- Gives a spring plunger and a stop screw their hold in a thin telescopic strut that sets the back length of a worn frame.
- Datum: the plunger's axis where it crosses the tube axis; up is positive.
- Outer tube: 31.75 mm with a 0.7 mm wall.
- Inner tube: 22.225 mm, slides through by 60 mm.
- Plunger: M8 × 0.75 thread, entering from the back; its thread ends 11.5 mm from the tube axis.
- Stop screw: M4, from the front, at +4 mm. It runs in a slot of the inner tube.
- Free length in the tube: from −100 to +25 mm.
- Load: the whole device hanging by one shoulder strap, about 50 N, doubled for jerks.
- Sweat, dust. 120 a year.

A 0.7 mm wall is thinner than one pitch of the plunger's thread, so the thread has to sit in something behind it. The gap between the tubes has room for a ring.

The ring is turned and parted from 6061-T6 bar, then tapped in a jig. Its outside is 30.15 mm, 0.2 under the outer tube's bore; its own bore is 22.525 mm, 0.3 over the sliding tube. That leaves a wall of 3.8 mm. The plunger engages over 3.6 mm, nearly five threads, and the stop screw over 3.8 mm, more than five. Both are ample for 100 N.

The length of 13 mm, from −5.5 to +7.5, leaves 1.5 mm beyond each thread. Half-millimetre chamfers on the outside help it down the tube. Plunger and screw hold it in place, so it needs no glue.

CAD program (OpenSCAD, mm):

```openscad
// Plunger sleeve. Z runs up the tube's axis and Y to the back; the brief's datum, the plunger's axis, is at z = 193.

$fn = 96;

LEAD_IN = 0.5;
STRUT_D = 31.75;
STRUT_WALL = 0.7;
SLIDE_D = 22.225;
SLEEVE_L = 13;
STOP_Z = 197;
PLUNGER_Z = 193;
GUIDE_Z = 187.5;

STRUT_BORE = STRUT_D - 2 * STRUT_WALL;
GUIDE_BORE = SLIDE_D + 0.3;
GUIDE_D = STRUT_BORE - 0.2;

// A plain ring, its outer edges chamfered by c.
module tube(bore, d, z0, z1, c = 0) {
    rotate_extrude()
        polygon([
            [bore / 2, z0],
            [d / 2 - c, z0],
            [d / 2, z0 + c],
            [d / 2, z1 - c],
            [d / 2 - c, z1],
            [bore / 2, z1]
        ]);
}

difference() {
    tube(GUIDE_BORE, GUIDE_D, GUIDE_Z, GUIDE_Z + SLEEVE_L, LEAD_IN);

    // plunger hole, at the back
    translate([0, 0, PLUNGER_Z])
        rotate([-90, 0, 0])
            cylinder(d = 8, h = 20);

    // stop hole, at the front
    translate([0, 0, STOP_Z])
        rotate([90, 0, 0])
            cylinder(d = 4, h = 20);
}
```
